If the elbow of a robot arm overruns, this stop under the forearm must meet a fixed post on the upper arm and pass the blow on, 5 kN at most. From the elbow axis and the forearm's flat underside, two urethane bumpers, Ø25 x 12 mm with an M5 screw each, act 89 mm out along the forearm and 24 mm down, and their contact faces must lie 33 mm either side of the forearm's centre line. A Ø130 drum turns with the forearm about the same axis, the upper arm passes 45 mm below the underside, the forearm's floor is 12 mm thick aluminium, and 100 arms are built a year.

The blow comes sideways, 24 mm below the joint, so the block needs a broad seat and something better than friction to hold it. It is milled from solid 6061, which suits 100 a year, and painted.

It is 62 mm wide and 41 mm high, 4 mm clear of the upper arm. Its inner face is curved at 67 mm radius, 2 mm off the drum, and its outer face at 110 mm.

Each bumper sits 10 mm deep in a Ø26 pocket and stands 2 mm proud, which puts its face at 33 mm. The pocket's wall keeps the urethane from being pushed aside.

Two 8 mm dowels take the shear: 5000 / (2 x 50 mm²) = 50 MPa. Two M8 screws from below resist tipping with 5000 x 24 / (2 x 31) = 1.9 kN each. Their heads are sunk 11 mm, so they can't touch the upper arm.

CAD program (FreeCAD, mm):

```python
"""Elbow block."""

import FreeCAD as App
import Part
from FreeCAD import Vector
from math import sqrt

PITCH = {3: 0.5, 4: 0.7, 5: 0.8, 6: 1, 8: 1.25, 10: 1.5, 12: 1, 36: 1.5, 40: 1.5}
CLEAR = {3: 3.4, 4: 4.5, 5: 5.5, 6: 6.6, 8: 9, 10: 11}
COUNTERBORE = {3: 6, 4: 7.5, 5: 9.5, 6: 11, 8: 14}
STOP_DOWEL = (8, 20)
UP = Vector(0, 0, 1)
DOWN = Vector(0, 0, -1)


class Block:
    """A bumper block under a link: it lies between two radii about the axis, and its bumpers stand proud of its sides."""
    inner_r = 67
    outer_r = 110
    width = 62
    height = 41
    bumper = (89, -24)
    proud = 2
    screws = [(77, 0), (96, 0)]
    sink = 11
    dowel = (92, 13)


BUMPER_T = 12
BUMPER_POCKET = 26


def tapped(size, spot, way, depth):
    core = size - PITCH[size]
    return [Part.makeCylinder(size / 2, depth, spot, way),
            Part.makeCylinder(core / 2, depth + 1.6 * PITCH[size], spot, way)]


def clearance(size, spot, way, depth, sink):
    return [Part.makeCylinder(CLEAR[size] / 2, depth, spot, way),
            Part.makeCylinder(COUNTERBORE[size] / 2, sink, spot, way)]


def reamed(d, spot, way, depth):
    return [Part.makeCylinder(d / 2, depth, spot, way),
            Part.makeCylinder((d - 0.2) / 2, depth + 0.6, spot, way)]


def stop_dowels(spot, z, way):
    """A stop's two dowels are pressed into blind holes, and slip into the through holes of the other piece, which are reamed oversize."""
    x, y = spot
    d, length = STOP_DOWEL
    holes = []
    for side in (-1, 1):
        holes += reamed(d, Vector(x, side * y, z), way, length / 2 + 1)
    return holes


def block_body(b):
    y = b.width / 2
    z = -b.height
    inner_x = sqrt(b.inner_r**2 - y**2)
    outer_x = sqrt(b.outer_r**2 - y**2)
    p1 = Vector(inner_x, -y, z)
    p2 = Vector(outer_x, -y, z)
    p3 = Vector(outer_x, y, z)
    p4 = Vector(inner_x, y, z)
    plan = Part.Wire([
        Part.LineSegment(p1, p2).toShape(),
        Part.Arc(p2, Vector(b.outer_r, 0, z), p3).toShape(),
        Part.LineSegment(p3, p4).toShape(),
        Part.Arc(p4, Vector(b.inner_r, 0, z), p1).toShape(),
    ])
    body = Part.Face(plan).extrude(Vector(0, 0, b.height))
    corners = [e for e in body.Edges if e.BoundBox.ZLength > b.height / 2]
    return body.makeFillet(2, corners)


def block_holes(b):
    """Screws, dowels, and the two bumpers' pockets."""
    (x, z), sunk = b.bumper, BUMPER_T - b.proud
    holes = []
    for u, v in b.screws:
        holes += clearance(8, Vector(u, v, -b.height), UP, b.height, b.sink)
    holes += stop_dowels(b.dowel, 0, DOWN)
    for side in (-1, 1):
        spot = Vector(x, side * b.width / 2, z)
        way = Vector(0, -side, 0)
        holes += tapped(5, spot, way, sunk + 7.5)
        holes.append(Part.makeCylinder(BUMPER_POCKET / 2, sunk, spot, way))
    return holes


part = block_body(Block)
for hole in block_holes(Block):
    part = part.cut(hole)

result = part.removeSplitter()
Part.show(result)
```
